To strip a pipette's tips, two rods in the handle must push a prong in a head that can stand at any angle, and this part joins them over 6.5 mm of travel with up to 30 N. Taking the prong's top at rest as datum, the prong lies 5 to 7.2 mm from the axis and is 4.6 mm wide; a 17.6 mm spring of 0.8 mm wire pushes up beside it, a 7 mm pushrod head passes through the middle, and the neck's bore round it all narrows from 20.2 to 19.9 mm at a ledge 6.5 mm below. The handle's floor, 1.5 mm thick, begins at +5.5 mm and has two 4.8 mm holes, 7.2 mm from the axis and 29° either side of the front, above which the 1.5 mm rods end at +9.5 mm in barbs 2.1 mm across and 0.6 mm long; 5,000 a year, used at 15 to 40 °C.

A flat ring meets the prong at the same height at every head angle. It reaches from 4.6 mm off the axis, which clears the pushrod's head by 1.1 mm, out to 9.8 mm, so it also covers the spring.

A rim 5.5 mm high guides the ring in the neck. Its top meets the handle's floor at rest, and the ring's edge lands on the ledge after 6.5 mm, so the part makes both stops itself. I mould it in acetal, which slides easily and is springy enough for snaps.

Two posts pass through the floor to the rods. They are 14 mm tall, so their tops are still 0.5 mm above the floor at full stroke and cannot catch under it. A 0.6 mm slit splits each post into cheeks that spring round the barb, and a window 0.8 mm high then holds it. Each rod presses on about 2 mm² under its end: 15 / 2 = 7.5 MPa.

CAD program (CadQuery, mm):

```python
"""Ejector sleeve. A ring that meets the head's prong at any angle of the head.

The part's z = 0 is the prong's top at rest, which is 104 in the heights of the constants below.
"""

import math
import cadquery as cq

SLEEVE_Z, SLEEVE_R, POST_R, POST_TOP = 104, 9.85, 2.2, 118
LINK_D = 1.5
LINK_ANGLE = 29
BARB_D = 2.1
BARB_L = 0.6
BARB_PLAY = 0.2
SLIT_W = 0.6
SOCKET_MOUTH = 2.8
LINK = [(7.2, 113.5), (7.2, 122), (12.8, 139.5), (12.8, 174.5), (9.4, 184.5), (9.4, 193)]  # radius, z
FLOOR_Z = 109.5


def revolved(*outline):
    """A body of revolution about Z from (radius, z) corners."""
    return cq.Workplane("XZ").polyline(outline).close().revolve(360, (0, 0, 0), (0, 1, 0))


def polar(radius, angle):
    return radius * math.cos(math.radians(angle)), radius * math.sin(math.radians(angle))


def link_places(radius):
    return [polar(radius, side * LINK_ANGLE - 90) for side in (1, -1)]


def rod_socket(depth, beyond, front):
    """The room for an ejector rod that ends at z = 0: a bore, a slit whose cheeks spring round the barb, and a window that catches it"""
    bore, window, slit = LINK_D / 2 + 0.03, BARB_D + 0.15, SLIT_W / 2
    room = revolved((0, 0), (bore, 0), (bore, depth - 1), (SOCKET_MOUTH / 2, depth), (0, depth))
    cheeks = (
        cq.Workplane("XZ", origin=(0, -front, 0))
        .polyline([(-slit, -beyond), (slit, -beyond), (slit + 0.1, depth), (-slit - 0.1, depth)])
        .close()
        .extrude(-(front + 3))
    )
    catch = (
        cq.Workplane("XY", origin=(0, 1.5, 0))
        .slot2D(3 + window, window, 90)
        .extrude(BARB_L + BARB_PLAY)
    )
    return room.union(cheeks).union(catch)


height, top, seat = FLOOR_Z - SLEEVE_Z, POST_TOP - SLEEVE_Z, LINK[0][1] - SLEEVE_Z
part = revolved(
    (4.6, 0),
    (SLEEVE_R - 0.06, 0),
    (SLEEVE_R, height - 1),
    (SLEEVE_R - 0.4, height),
    (SLEEVE_R - 1.3, height),
    (SLEEVE_R - 1.4, 1.5),
    (4.6, 1.5),
)
post = revolved((0, 0), (POST_R + 0.07, 0), (POST_R - 0.07, top), (0, top))
core = revolved((0, 0), (0.9, 0), (0.84, height - 1.6), (0, height - 1.6))
socket = rod_socket(top - seat, seat - height, 3)
for x, y in link_places(LINK[0][0]):
    part = (
        part.union(post.translate((x, y, 0)))
        .cut(core.translate((x, y, 0)))
        .cut(socket.translate((x, y, seat)))
    )

result = part
```
